The spring balancer of a robot arm swings on a pin that sticks out sideways from a cast lug. Count from the middle of the balancer's eye, positive toward the lug. The eye holds two ball bearings side by side, 25 mm bore and 15 mm wide each, from -15 to +15 mm. The lug spans +25 to +60 mm and has a 32 mm bore, with four M6 threads on a 46 mm circle in its outer face.

The pin goes in from that outer face. On the other side the moving arm passes about 55 mm from the eye's middle, so no screwdriver or key gets in there. The balancer pulls with up to 1.2 kN and swings slowly through part of a turn. One per robot, 200 a year.

Everything is fitted from outside, so the pin has a head there: 58 mm across and 8 mm thick, with four 6.6 mm holes for the lug's threads. The shank fills the 32 mm bore and runs on to +15 mm, where its step meets the first bearing's inner ring.

The inner end can't have a screwed cap, because nothing could tighten it. A groove at -15 mm takes a 25 x 1.2 circlip instead, which pliers can set, and the pin ends at -20 mm. Both inner rings sit between step and circlip.

The pull bends the 25 mm journal most at the step: 1.2 kN x 15 mm = 18 N m, or 12 MPa. The bearings set the size, not strength. I turn it from heat-treated 42CrMo4 bar, for hard-wearing seats, and blacken it.

The part in build123d (millimetres):

```python
"""Balancer pin."""

import functools
import math
from build123d import *

LUG_FACE = 60
PIN_D, PIN_HEAD, PIN_HEAD_T, PIN_CIRCLE = 32, 58, 8, 46
CLEAR = {3: 3.4, 4: 4.5, 5: 5.5, 6: 6.6, 8: 9, 10: 11, 12: 13.5, 16: 17.5}
PITCH = {3: 0.5, 4: 0.7, 5: 0.8, 6: 1, 8: 1.25, 10: 1.5, 12: 1.75, 16: 2, 24: 3}
EYE_BEARING = (25, 52, 15)
PIN_CLIP = (1.2, 23.9, 1.3)  # DIN 471
SLIP = 0.03


def polar(r, angle, x=0.0, y=0.0):
    return (x + r * math.cos(math.radians(angle)), y + r * math.sin(math.radians(angle)))


def circle_of(diameter, count, first=0.0, x=0.0, y=0.0):
    return [polar(diameter / 2, first + 360 * k / count, x, y) for k in range(count)]


def turned(profile, plane=Plane.XY):
    """The solid of a profile [(diameter, z), ...] about the plane's normal."""
    face = Face(Wire.make_polygon([(d / 2, 0, z) for d, z in profile]))
    return plane * Solid.revolve(face, 360, Axis.Z)


def turn(profile):
    """Revolves that profile about z, in the part at hand."""
    revolve(Face(Wire.make_polygon([(d / 2, 0, z) for d, z in profile])), axis=Axis.Z)


def drill(plane, places, d, depth, point=False):
    """Holes from a plane into the piece, against the plane's normal."""
    tip = 0.18 * d if point else 0
    add([turned([(0, 0), (d, 0), (d, -depth), (0, -depth - tip)], plane.shift_origin(plane.from_local_coords(p))) for p in places], mode=Mode.SUBTRACT)


def tap(plane, places, d, depth):
    """Blind threads, with the tap drill's run-on and point."""
    core, end = d - PITCH[d], depth + 3 * PITCH[d]
    shape = [(0, 0), (d, 0), (d, -depth), (core, -depth), (core, -end), (0, -end - 0.18 * core)]
    add([turned(shape, plane.shift_origin(plane.from_local_coords(p))) for p in places], mode=Mode.SUBTRACT)


def level(z, x=0.0, y=0.0, out=1):
    return Plane((x, y, z), x_dir=(1, 0, 0), z_dir=(0, 0, out))


def pin_profile(end):
    d, width, shank, top = EYE_BEARING[0], EYE_BEARING[2], PIN_D - SLIP, LUG_FACE + PIN_HEAD_T
    return [(0, end), (d - 2, end), (d, end + 1), (d, width), (shank - 1, width), (shank, width + 0.5), (shank, LUG_FACE), (PIN_HEAD, LUG_FACE), (PIN_HEAD, top - 1), (PIN_HEAD - 2, top), (0, top)]


BALANCER_PIN_END = -20
END_THREAD = 22
PIN_GROOVE = (-EYE_BEARING[2] - PIN_CLIP[2], -EYE_BEARING[2])


def pin(end, clipped=False):
    with BuildPart() as p:
        turn(pin_profile(end))
        drill(level(LUG_FACE + PIN_HEAD_T), circle_of(PIN_CIRCLE, 4, 45), CLEAR[6], PIN_HEAD_T)
        if clipped:
            add(turned([(d, z) for d, z in zip((PIN_CLIP[1], PIN_D, PIN_D, PIN_CLIP[1]), sorted(2 * PIN_GROOVE))]), mode=Mode.SUBTRACT)
        else:
            tap(level(end, out=-1), [(0, 0)], 10, END_THREAD)
    return p.part


@functools.cache
def make_balancer_pin():
    """It slides into its bearings; no driver reaches its inner end, so a circlip stands for the cap."""
    return pin(BALANCER_PIN_END, True)


result = make_balancer_pin()
```
